Please design the pin that pushes rivets out of a bicycle chain. It sits on the end of a hand-turned screw, turns with it, and is the item users damage, so a shop must be able to change it with an ordinary spanner.

Measure from the screw's end face, 7.9 mm across. The screw has an M5 hole, threaded from 1.6 to 10.5 mm deep, with a 5.2 mm recess before the thread and a 5.5 mm countersunk mouth. Screw and pin are withdrawn together through a thread bore of 8.38 mm.

At full stroke a fork with an 8 mm opening lies 2.9 mm beyond the end face. The chain's far side lies at 15.0 mm, with an open slot behind it. The rivet is 3.6 mm in diameter and must be pushed clear of the chain, which is 6.8 mm wide. Thrust peaks at 5.3 kN on a jammed rivet. We need 50,000 a year.

The tip has to follow a 3.6 mm rivet through its holes, so it is 3.3 mm across, 0.15 mm clear all round. It reaches 15.5 mm, which puts it 0.5 mm past the chain. Its chamfered end is 2.9 mm across and at 5.3 kN presses on a hard, flat-ended rivet with 5,300 / 6.6 ≈ 800 MPa. So it is 42CrMo4 hardened to 54 HRC, to keep the end from spreading.

A 7 mm hexagon takes the spanner. It is 8.08 mm over its corners, so it passes the 8.38 mm bore but not the 8 mm fork. It is therefore only 2.5 mm high and stops 0.4 mm short of the fork. Its face bears on the screw, so the thrust bypasses the thread.

A cone from 5 mm down to 3.3 mm over 2 mm eases the step at the tip's root. The M5 stud is 7.5 mm long; its thread stops 1.2 mm from the hexagon, with a 0.3 mm root radius against cracking in hardening.

The shape has no undercut that hinders cold heading. The stud is rolled, and the tip is ground after hardening.

CAD program (CadQuery, mm):

```python
"""Drive pin."""

import math

import cadquery as cq

STUD_D, STUD_PITCH = 5, 0.8  # M5, held with threadlocker
TIP_D, TIP_CHAMFER = 3.3, 0.2
PIN_L = 15.5  # reaches through the far plate into the anvil's slot
CONE_D, CONE_L = 5, 2
HEX_AF, HEX_H = 7, 2.5  # takes a 7 mm spanner
STUD_L, STUD_RUNOUT, STUD_CHAMFER, STUD_ROOT_R = 7.5, 1.2, 0.5, 0.3
STUD_BLANK_D = STUD_D - 0.65 * STUD_PITCH

tip, stud, blank = TIP_D / 2, STUD_D / 2, STUD_BLANK_D / 2

pin = (
    cq.Workplane("XZ")
    .polyline([
        (0, -PIN_L), (tip - TIP_CHAMFER, -PIN_L), (tip, TIP_CHAMFER - PIN_L), (tip, -HEX_H - CONE_L), (CONE_D / 2, -HEX_H),
        (blank, 0), (blank, STUD_RUNOUT), (stud, STUD_RUNOUT), (stud, STUD_L - STUD_CHAMFER),
        (stud - STUD_CHAMFER, STUD_L), (0, STUD_L),
    ])
    .close()
    .revolve(360, (0, 0, 0), (0, 1, 0))
)
head = cq.Workplane("XY").polygon(6, HEX_AF / math.cos(math.pi / 6)).extrude(-HEX_H)

# the stud's root circle is centred on the origin
result = (
    pin.union(head)
    .edges(cq.selectors.NearestToPointSelector((0, 0, 0)))
    .fillet(STUD_ROOT_R)
)
```
